A driven wheel of our reception robot hangs on an arm that rocks in a fork. This is the pin it rocks on.

Take the fork's middle as datum. Its two ears are 30.4 mm apart inside and 42 mm over the outside, with reamed 10 mm bores in line. Between them the arm has two plain polymer bushes, bore 10 mm, centred 10 mm either side of the middle.

The arm rocks by 4.4° one way and 2.6° the other, all day, without grease. Because the wheel stands well to one side, the bushes press on the pin in opposite directions, with up to 700 N each. The pin must not wander out, and a technician must be able to remove it with simple hand tools. Yearly need: 1,200.

Bending comes first. Opposed forces of 700 N at the bushes are held by about 390 N at each ear, 8 mm further out. That bends the pin by 3.1 N·m, or 32 MPa on a 10 mm bar, so ordinary free-cutting steel is enough and turns quickly.

The diameter is 9.94 mm. It slides through bores and bushes by hand and leaves room for a thin zinc layer against rust.

Two grooves, 8 mm at the bottom and 1.1 mm wide, take standard clips outside the ears. Their inner faces are 42.2 mm apart, so the clips have 0.1 mm of play at each side of the fork. Side loads pass from the arm to the ears and not through the clips. Beyond each groove 2.8 mm of pin remains, including a 0.5 mm chamfer that leads it in; the whole pin is 50 mm long.

One end has a small centre hole, which supports the slender bar while it is turned.

The part in CadQuery (millimetres):

```python
"""Pivot pin."""

import math
import cadquery as cq


def tan(a):
    return math.tan(math.radians(a))


PIVOT_D = 10
FORK_W = 42


def lathe(*profile):
    """A turned body from its (radius, z) corners."""
    return cq.Workplane("XZ").polyline(profile).close().revolve(360, (0, 0), (0, 1))


r, z = PIVOT_D / 2 - 0.03, FORK_W / 2 + 0.1
half = [(r, z), (4, z), (4, z + 1.1), (r, z + 1.1), (r, z + 3.4), (r - 0.5, z + 3.9), (0, z + 3.9)]  # grooves for DIN 6799 clips of 8
pin = lathe(*half, *[(x, -y) for x, y in half[::-1]])
pin = pin.cut(lathe((0, z + 1.4), (2.5 * tan(30), z + 3.9), (0, z + 3.9)))  # centre hole

result = pin
```
